The coolant tank of our wire saw is pulled out for cleaning. Two cables, 8 and 7 mm thick, lead to plugs on the units that stand on its lid. A tug on them, taken as 100 N by hand, must end at the lid and not at the plugs. We need an anchor for one cable tie round both.

Measure from the centre of the lid's top face. The lid is 3 mm stainless 304, 680 mm wide and 280 mm deep. The cables pass along its rear edge, 185 mm to the right. A separator leaves a strip 42 mm deep free there, and its gear motor hangs 44 mm above the lid.

Water-based coolant and sludge splash the place, and hands reach in to pull the plugs. 40 machines a year, one anchor each.

A small upright plate is enough: one slot for the tie, and an edge for it to go round. The tie must be a releasable one, opened before the tank is pulled out, as it holds the cables to the lid even when their plugs are off. The plate is laser-cut from 2 mm stainless 304, needs no bend, and is welded to the lid by its lower edge. The same steel as the lid stands the coolant without paint.

The plate is 40 mm wide and 25 mm high, so it stays 19 mm under the gear motor. The slot, 20 x 5 mm, has its middle 13 mm up. That leaves a land of 9.5 mm above it, on which the tie pulls about 20 mm over the lid.

A tug of 100 N square to the plate bends its foot with 100 x 20 = 2,000 N mm. Over 40 x 2²/6 = 27 mm³ that is 75 MPa, about a third of the steel's yield strength.

The upper corners are rounded to 4 mm for the hands that reach past. The edges themselves would be sharp as the laser leaves them, and could cut hands and tie. So before the plate is welded on, its free edges and the slot's are rounded by 0.3 mm on both faces. Only the lower edges stay square, for the weld.

The model, in build123d:

```python
"""Tie lug.

The origin is the middle of its lower edge, on the face toward the cables: 185 mm to the right of the lid's centre and 134 mm behind it.
Here y points up from the lid, and z to the rear.
"""

from build123d import *

SKIN = 2
LACING = (25, 25)
LACE_SLOT = (13, (20, 5))
CUT = Mode.SUBTRACT
PLANES = {"x": Plane.YZ, "y": Plane.XZ, "z": Plane.XY}
WAYS = {"x": Vector(1, 0, 0), "y": Vector(0, 1, 0), "z": Vector(0, 0, 1)}


def prism(sketch, start, end, axis="z", mode=Mode.ADD):
    extrude(Pos(WAYS[axis] * min(start, end)) * PLANES[axis].location * sketch, amount=abs(end - start), dir=WAYS[axis], mode=mode)


def oblong(w, h, radius=0, at=((0, 0),)):
    with BuildSketch() as sketch:
        with Locations(*at):
            RectangleRounded(w, h, radius) if radius else Rectangle(w, h)
    return sketch.sketch


def slots(size, at, pitch=(1, 1), count=(1, 1)):
    with BuildSketch() as sketch:
        with Locations(*at), GridLocations(*pitch, *count):
            SlotOverall(*size)
    return sketch.sketch


with BuildPart() as lug:
    prism(oblong(40, LACING[0], 0, [(0, LACING[0] / 2)]), -SKIN, 0)
    fillet(lug.edges().filter_by(Axis.Z).group_by(Axis.Y)[-1], 4)
    prism(slots(LACE_SLOT[1], [(0, LACE_SLOT[0])]), -SKIN, 0, mode=CUT)
    levels = lug.edges().group_by(Axis.Z)
    fillet(levels[0].sort_by(Axis.Y)[1:] + levels[-1].sort_by(Axis.Y)[1:], 0.3)  # spares hands and tie; the lower edges stay square for the weld

result = lug.part
```
